The swinging head of a heat press must stop in the same place each time it comes home, at any height setting. This part rides on the front of the head's sleeve and does that. It also holds the screw that limits the head's travel.

Heights are above the bench at the middle setting; the head moves 27 mm down and 28 mm up.

- Sleeve: 92 mm outside diameter, weldable steel. Its lower end is at 169 mm.
- Limit screw: M16, pointing at the sleeve's axis from the front, at 262 mm. It takes the knock at the far end of the swing.
- Home stop: a fixed M6 screw at 160 mm, 51 mm forward of the axis, reaching in from one side. Its tip can be set 10 to 20 mm from the centre plane.
- The arm's underside is at 278 mm. A fixed flange below reaches 100 mm.
- 2,000 pieces a year.

The home screw stays put while the head moves 55 mm, so the part needs a long flat side. On the part, the screw's contact wanders from 132 to 187 mm. A plain bar from 129 to 277 mm covers that, with just the screw's 3 mm radius left at the bottom. At the lowest setting it still clears the flange by 2 mm, and it ends 1 mm under the arm.

I saw it from 25 x 12 mm S235 flat bar and weld it to the sleeve, from 169 mm up. The lowest 40 mm hang free, and take the home screw's knock across their 25 mm width. The 25 mm width puts its side 12.5 mm from the centre plane, inside the screw's adjustment. The 12 mm thickness spans 46 to 58 mm from the axis, so the screw at 51 mm strikes the flat side fully. Its edge passes only 2 mm from the bar's back face, where a weld bead would hold it off and shift the home position. On that side the weld must therefore start at 195 mm, above the screw's reach of 190 mm; on the other side it runs the full 108 mm.

The limit screw's thread is tapped straight through the 12 mm, which gives six turns of M16. No separate boss is needed.

The part in CadQuery (millimetres):

```python
"""Stop bar. x = 0 is its face on the sleeve, 46 mm from the sleeve's axis; z = 0 is its lower end, 129 mm above the bench."""

import cadquery as cq

STOP_BAR_T, STOP_BAR_W, STOP_BAR_Z = 12, 25, (129, 277)
STOP_SCREW_M = 16
STOP_SCREW_Z = 262

result = (
    cq.Workplane("XY")
    .box(STOP_BAR_T, STOP_BAR_W, STOP_BAR_Z[1] - STOP_BAR_Z[0], centered=(False, True, False))
    .copyWorkplane(cq.Workplane("YZ", origin=(STOP_BAR_T, 0, STOP_SCREW_Z - STOP_BAR_Z[0])))
    .hole(STOP_SCREW_M)
)
```
